This joint connects a drone's leg strut to its landing skid, 6,000 a year. Zero is the skid's axis, which runs level, 13 mm above the ground.

The skid is a carbon tube, 9 mm outside and 7 inside, and passes straight through. It has an upright 2 mm cross hole, 12 mm along from the strut's plane. The strut is a carbon tube, 12 outside and 10 inside. It leans inboard 29.5° from upright, and its lower end is 13.9 inboard of the skid's axis and 7.1 above it. A 2 mm cross hole, parallel to the skid, lies 4.5 from that end.

A hard touchdown pushes the skid up with 32 N, and all of it may come at one foot, 108 mm from the strut. The tubes must not turn or pull out. Wet grass, grit, -10 to 50 °C.

Touchdown on one foot twists the joint with 32 × 108 = 3.5 N m, so both tubes need long seats and positive locking. I use glass-filled nylon, moulded in one piece.

The skid runs through a 36 mm sleeve, 13 mm across, in a bore that opens slightly towards both ends; each mould half carries one of its core pins. The strut enters a 16.4 mm sleeve by 16 mm. A web 4.4 mm thick joins the two sleeves.

The skid is bonded. The strut's sleeve is slit, and a screw through two lugs, 9 mm from the strut's axis, closes it. Friction and adhesive alone could let go, so a 2 mm dowel also crosses each tube.

A tapered moulded bore would grip the strut only at one end. It is therefore moulded at 11.4 mm and milled to 12.03 mm. The dowel holes are drilled in a jig, so that they line up with the tubes' holes.

The model, in CadQuery:

```python
"""Skid tee. The strut ends at the origin and rises along z."""

import math
import cadquery as cq

DRAFT = 1
PILOT, CLEAR = 1.6, 2.3  # cored holes for 2 mm thread-forming screws
DOWEL = 2
GLUE = 0.1  # on diameter
TUBE_D = 12
LEG_X = 41
LEG_Z = 175
SPLAY = 29.5
STRUT_FROM = 13
STRUT_LENGTH = 165
SLEEVE_D = 16.4
TEE_DOWEL = 4.5
STRUT_BORE = TUBE_D + 0.03  # as milled
TRACK = 285
SKID_D = 9
TEE_D, TEE_LENGTH, TEE_GRIP = 13, 36, 16
FOOT_D = 26
CLAMP_OFFSET, CLAMP_HEAD, CLAMP_THREAD = 9, 2.8, 5.4  # the screw from the strut, and the lugs from the slit
CLAMP_Z = TEE_GRIP - 5


def tan(degrees):
    return math.tan(math.radians(degrees))


def sketch(points, z=0):
    """A polygon at height z over the XZ plane. A third number rounds that corner."""
    outline = cq.Workplane("XZ").workplane(offset=z)
    for i, here in enumerate(points):
        corner = cq.Vector(*here[:2])
        start = corner
        if len(here) == 3:
            before, after = points[i - 1], points[(i + 1) % len(points)]
            a, b = ((cq.Vector(*p[:2]) - corner).normalized() for p in (before, after))
            half = math.acos(a.dot(b)) / 2
            run = here[2] / math.tan(half)
            start, end = corner + a * run, corner + b * run
            middle = corner + (a + b).normalized() * (here[2] / math.sin(half) - here[2])
        outline = outline.lineTo(start.x, start.y) if i else outline.moveTo(start.x, start.y)
        if len(here) == 3:
            outline = outline.threePointArc(middle, end)
    return outline.close()


def inset(points, distance):
    """The same polygon, drawn in all round."""
    turn = math.copysign(1, sum(a[0] * b[1] - a[1] * b[0] for a, b in zip(points, [*points[1:], points[0]])))
    result = []
    for before, here, after in zip([points[-1], *points], points, [*points[1:], points[0]]):
        corner = cq.Vector(*here[:2])
        a = (corner - cq.Vector(*before[:2])).normalized()
        b = (cq.Vector(*after[:2]) - corner).normalized()
        shift = cq.Vector(-a.y - b.y, a.x + b.x) * (turn * distance / (1 + a.dot(b)))
        convex = math.copysign(1, a.cross(b).z * turn)
        result.append((here[0] + shift.x, here[1] + shift.y, *(r - convex * distance for r in here[2:])))
    return result


def parted(points, z0, z1):
    """A ruled loft that narrows both ways from the parting, the XZ plane."""
    sections = [sketch(inset(points, abs(z) * tan(DRAFT)), z).val() for z in (z0, 0, z1)]
    return cq.Workplane(obj=cq.Solid.makeLoft(sections, True))


def peg(d, z0, z1, draft):
    """A round boss or core pin over the XZ plane: d across at z0, narrowing toward z1."""
    length = abs(z1 - z0)
    way = math.copysign(1, z1 - z0)
    cone = cq.Solid.makeCone(
        d / 2, d / 2 - length * tan(draft), length, cq.Vector(0, -z0, 0), cq.Vector(0, -way, 0)
    )
    return cq.Workplane(obj=cone)


SKID_Z = FOOT_D / 2
STRUT_END = cq.Vector(LEG_X, 0, LEG_Z) + cq.Vector(tan(SPLAY), 0, -1).normalized() * (STRUT_FROM + STRUT_LENGTH)
SKID_IN_TEE = cq.Vector(
    (
        cq.Location((0, 0, 0), (0, 1, 0), SPLAY)
        * cq.Location(cq.Vector(TRACK / 2, 0, SKID_Z) - STRUT_END)
    ).toTuple()[0]
)
SKID_DOWEL = cq.Plane(
    SKID_IN_TEE + cq.Vector(0, TEE_LENGTH / 3, 0), (0, 1, 0), (tan(SPLAY), 0, 1)
)  # upright, beside the strut

# The strut's socket, with its edges broken
r = SLEEVE_D / 2
sleeve = sketch(
    [(0, -2.5), (r - 1.5, -2.5), (r, 0), (r - 0.3, TEE_GRIP, 0.6), (0, TEE_GRIP)]
).revolve(360, (0, 0, 0), (0, 1, 0))

# The lugs, the slit and the screw holes of the strut clamp; the lugs toward -x
x0, x1, y0, y1 = -CLAMP_OFFSET - 2.5, -4, CLAMP_Z - 2.7, CLAMP_Z + 2.7
lugs = parted([(x0, y0, 2.3), (x1, y0, 2.3), (x1, y1, 2.3), (x0, y1, 2.3)], -CLAMP_THREAD, CLAMP_HEAD)
bottom, top = CLAMP_Z - 6, TEE_GRIP + 1
wide = 0.55 + (top - bottom) * tan(0.6)
slit = (
    cq.Workplane("YZ", origin=(-15, 0, 0))
    .polyline([(-0.55, bottom), (0.55, bottom), (wide, top), (-wide, top)])
    .close()
    .extrude(12)
)
screw = cq.Workplane("XZ", origin=(-CLAMP_OFFSET, 0, CLAMP_Z))
clear_hole = screw.circle(CLEAR / 2).extrude(6)
pilot_hole = cq.Workplane("XZ", origin=(-CLAMP_OFFSET, 0, CLAMP_Z)).circle(PILOT / 2).extrude(-6)
head_room = peg(4.1, CLAMP_HEAD, 9, -DRAFT).translate((-CLAMP_OFFSET, 0, CLAMP_Z))

# The skid's socket and the spur, drawn about the skid
spur = [(0, -5.5), (-8, -8.5), (-30, -9, 0.8), (-30, -5.5, 1), (-17, 4), (-9, 13), (0, 6)]
skid = parted(spur, -2.2, 2.2)
for end in (TEE_LENGTH / 2, -TEE_LENGTH / 2):
    skid = skid.union(peg(TEE_D, 0, end, 0.6))
for end in (TEE_LENGTH, -TEE_LENGTH):
    skid = skid.cut(peg(SKID_D + GLUE / 2, 0, end, -0.5))
skid = skid.rotate((0, 0, 0), (0, 1, 0), SPLAY).translate(SKID_IN_TEE)

strut_bore = cq.Workplane("XY").circle(STRUT_BORE / 2).extrude(TEE_GRIP + 1)
strut_dowel = cq.Workplane("XZ", origin=(0, 0, TEE_DOWEL)).circle(DOWEL / 2).extrude(9, both=True)
skid_dowel = cq.Workplane(SKID_DOWEL).circle(DOWEL / 2).extrude(7, both=True)

result = (
    sleeve.union(lugs)
    .union(skid)
    .cut(strut_bore)
    .cut(slit)
    .cut(clear_hole)
    .cut(pilot_hole)
    .cut(head_room)
    .cut(strut_dowel)
    .cut(skid_dowel)
)
```
